This part sits on the rear face of a servo motor's stator stack, insulates the coil ends and carries their terminals. Take that face as z = 0.

The stack has a 44 mm bore and twelve teeth, 6 mm wide, at 15°, 45° and so on, with slots out to a radius of 33.3 mm. The teeth widen into tips 23.5 mm from the axis, which leave slot mouths of 2.4 mm. Slot liners stand 1 mm proud. Each tooth gets 38 turns of 0.71 mm wire, wound under tension, up to 6.5 mm high.

Twelve pins, 1.2 mm thick and 10 long, with a knurled foot, stand from z = 2.5 on a radius of 35 mm, 25° either side of 30°, 90°, 150° and so on. A circuit board lies at z = 10 and drops over the pins. It has two 2.2 mm locating holes on the same radius, at 90° and 210°.

A 43 mm rotor passes through the middle; the housing round it is 76 mm across. The winding reaches 150 °C, and the pins are soldered. 10,000 a year.

Soldering and 150 °C rule out common nylons for thin posts, so I mould this in PPS-GF40.

A 1 mm plate follows the slots and ends level with the liners. On each tooth a hump 2.4 mm high, rounded to 1.3 mm, keeps the wire off the stack's sharp edge. A lip 9 mm wide on the bore side and a ring wall outside, both 6.5 mm high, keep the turns from sliding off. The bore is 44.6 mm, just wider than the stack's.

Twelve posts take the pins in blind holes of 1.1 mm, a press fit of 0.1 mm. Only the crests of the knurl bite: a smooth pin would widen the hole by 9%, and PPS-GF40 breaks at under 2%. Six taller posts hold the board at 10 mm. Two of them end in 2 mm pegs, which rise to 13.5 mm. The pins end at 12.5 mm, so the board finds the pegs first, and as these are 120° apart it cannot go on turned about the axis.

Walls and posts have slight draft for the mould.

CAD program (build123d, mm):

```python
"""Terminal insulator: a plate with humps, lips and a ring wall for the coils, posts for the pins, and stand-offs and two pegs for the board."""

import math
from build123d import *

STATOR_BORE = 44
TEETH, TOOTH_W, TIP_AT, SLOT_FLOOR, SLOT_MOUTH = 12, 6, 23.5, 33.3, 2.4
HALF_PITCH = 180 / TEETH
LINER_T = 0.5
LINER_R = 0.3
CAP_D, CAP_WALL, CAP_H, CAP_BORE, CAP_PLATE = 70.8, 1.5, 6.5, 44.6, 1
HUMP_H, HUMP_R, LIP_W, LIP_T, CAP_DRAFT = 2.4, 1.3, 9, 1.1, 1
PAIRS = [HALF_PITCH * (4 * k + 2) for k in range(TEETH // 2)]
TERMINAL_R, TERMINAL_SPREAD, TERMINAL_POST_D = 35, 25, 3
TERMINAL_D = 1.2
TERMINAL_FOOT = 2.5
TERMINAL_PRESS = 0.1
STANDOFF_H, PEG_ANGLES, PEG_D, PEG_H = 10, PAIRS[1:4:2], 2, 3.5  # the pegs enter the board before the pins, and fix its angle about the axis


def sin(angle):
    return math.sin(math.radians(angle))


def cos(angle):
    return math.cos(math.radians(angle))


def tan(angle):
    return math.tan(math.radians(angle))


def polar(radius, angle):
    """The point at this radius and angle; angles count from +y toward -x."""
    return (-radius * sin(angle), radius * cos(angle))


def section(points):
    """Half a section of (radius, z) points, to be revolved about z."""
    with BuildSketch(Plane.XZ) as half:
        Polygon(*points, align=None)
    return half.sketch


def slot_corners(inset=0.0):
    """One side of a slot about +x: its floor corner, the corner under the tooth's tip, and the tip's end."""
    flank, tip, floor = TOOTH_W / 2 + inset, TIP_AT + inset, SLOT_FLOOR - inset
    under = (tip * cos(HALF_PITCH) + flank * sin(HALF_PITCH), tip * sin(HALF_PITCH) - flank * cos(HALF_PITCH))
    end = (under[0] + (under[1] - SLOT_MOUTH / 2) * tan(HALF_PITCH), SLOT_MOUTH / 2)
    return (floor, floor * tan(HALF_PITCH) - flank / cos(HALF_PITCH)), under, end


def slot(inset=0.0):
    """A slot about +x, open to the bore."""
    side = [*slot_corners(inset), (STATOR_BORE / 2 - 1, SLOT_MOUTH / 2)]
    with BuildSketch() as shape:
        Polygon(*side, *[(x, -y) for x, y in reversed(side)], align=None)
        fillet([v for v in shape.vertices() if abs(v.Y) > SLOT_MOUTH], LINER_R + LINER_T - inset)
    return shape.sketch


def make_end_insulator():
    inner, lean = CAP_D / 2 - CAP_WALL, CAP_H * tan(CAP_DRAFT)
    with BuildPart() as tooth:
        with BuildSketch(Plane.YZ.offset(TIP_AT - LIP_T / 2)) as hump:
            Rectangle(TOOTH_W, HUMP_H, align=(Align.CENTER, Align.MIN))
            fillet(hump.vertices().group_by(Axis.Y)[-1], HUMP_R)
        extrude(amount=inner + CAP_WALL / 3 - TIP_AT + LIP_T / 2)
        with BuildSketch():
            with Locations((TIP_AT - LIP_T / 2, 0)):
                Rectangle(LIP_T, LIP_W)
        extrude(amount=CAP_H, taper=CAP_DRAFT)
    with BuildPart() as cap:
        with BuildSketch():
            Circle(CAP_D / 2 - CAP_WALL / 2)
            Circle(CAP_BORE / 2, mode=Mode.SUBTRACT)
            with PolarLocations(0, TEETH):
                add(slot(), mode=Mode.SUBTRACT)
        extrude(amount=CAP_PLATE)
        revolve(section([(inner, 0), (CAP_D / 2, 0), (CAP_D / 2 - lean, CAP_H), (inner + lean, CAP_H)]), Axis.Z)
        with PolarLocations(0, TEETH, HALF_PITCH):
            add(tooth.part)
    return cap.part


def terminal_angles():
    """The twelve pins: the first and the second of each pair of coils."""
    return [pair + side * TERMINAL_SPREAD for pair in PAIRS for side in (-1, 1)]


def peg():
    with BuildPart() as post:
        revolve(section([(0, 0), (PEG_D / 2, 0), (PEG_D / 2 - 0.05, PEG_H - 1), (PEG_D / 4, PEG_H), (0, PEG_H)]), Axis.Z)
    return post.part


with BuildPart() as cap:
    add(make_end_insulator())
    for angles, height in ((terminal_angles(), CAP_H), (PAIRS, STANDOFF_H)):
        with BuildSketch():
            with Locations(*[polar(TERMINAL_R, a) for a in angles]):
                Circle(TERMINAL_POST_D / 2)
        extrude(amount=height, taper=CAP_DRAFT / 2)
    with Locations(*[(*polar(TERMINAL_R, a), STANDOFF_H) for a in PEG_ANGLES]):
        add(peg())
    with Locations(*[(*polar(TERMINAL_R, a), CAP_H) for a in terminal_angles()]):
        Hole((TERMINAL_D - TERMINAL_PRESS) / 2, CAP_H - TERMINAL_FOOT)

result = cap.part
```
